Each side of our robot's body has a five-sided service hatch, and it must keep out a cleaning hose (IP65). You design the seal, 900 a year.

The hatch is a flat plate with corners at (81, 98), (342, 98), (342, 437), (76, 380) and (46, 257), rounded at 20 mm. The wall's window has the same shape, 19 mm further in, with 10 mm corners.

Fourteen studs pass through, each with a 10 mm collar that stops the hatch 2 mm off the wall: (106, 107), (182, 107), (258, 107), (331, 114), (333, 191), (333, 268), (333, 345), (328, 420), (255, 409), (180, 393), (105, 377), (70.5, 317), (58, 242), (74.5, 168).

The hatch is opened for service and must seal again afterwards.

With a fixed 2 mm gap between two laser-cut plates, the seal has to be soft enough to follow them and thick enough to stay pressed. I take closed-cell EPDM foam, 3 mm thick. The collars squeeze it by a third, whoever tightens the nuts. Closed cells do not soak up wash water, and EPDM stands up to cleaning agents.

It is one flat ring cut by a rule die, so there is no joint to leak. The outer edge stays 0.3 mm inside the hatch's edge, and the inner edge follows the window, which makes the band 18.7 mm wide.

The holes are 10 mm, to fit round the collars. At least 3 mm of foam remains outside each hole and 4 mm inside, so the seal is unbroken on both sides of the studs. The studs also hold the gasket in place while the hatch is off.

CAD program (build123d, mm):

```python
"""Hatch gasket."""

from build123d import *

GASKET_T = 3
HATCH = [(81, 98), (342, 98), (342, 437), (76, 380), (46, 257)]
HATCH_R = 20
HATCH_LAP = 19  # over the wall's window
HATCH_STUDS = [(106, 107), (182, 107), (258, 107), (331, 114), (333, 191), (333, 268), (333, 345),
               (328, 420), (255, 409), (180, 393), (105, 377), (70.5, 317), (58, 242), (74.5, 168)]
STUD_COLLAR = 10


def outline(corners, plane=Plane.XY):
    """A polygon; a corner (x, y, radius) is rounded."""
    with BuildSketch(plane) as sketch:
        Polygon(*[corner[:2] for corner in corners], align=None)
        for x, y, *radius in corners:
            if radius and radius[0] > 0:
                fillet(sketch.vertices().sort_by_distance((x, y, 0))[0], radius[0])
    return sketch.sketch


def inset(corners, distance, closed=True):
    """The same corners, moved to the left of their path; radii follow."""
    points = [Vector(corner[:2]) for corner in corners]
    moved = []
    for i, point in enumerate(points):
        before, after = point - points[i - 1], points[(i + 1) % len(points)] - point
        if not closed:
            before, after = after if i == 0 else before, before if i == len(points) - 1 else after
        a, b = (Vector(-way.Y, way.X).normalized() for way in (before, after))
        new = point + (a + b) * distance / (1 + a.dot(b))
        moved.append((new.X, new.Y, *[radius - distance for radius in corners[i][2:]]))
    return moved


def hatch_outline(inside=0):
    return outline([(*corner, max(HATCH_R - inside, HATCH_R / 2)) for corner in inset(HATCH, inside)])


with BuildPart() as part:
    with BuildSketch():
        add(hatch_outline(0.3))
        add(hatch_outline(HATCH_LAP), mode=Mode.SUBTRACT)
    extrude(amount=GASKET_T)
    with Locations(*HATCH_STUDS):
        Hole(STUD_COLLAR / 2)

result = part.part
```
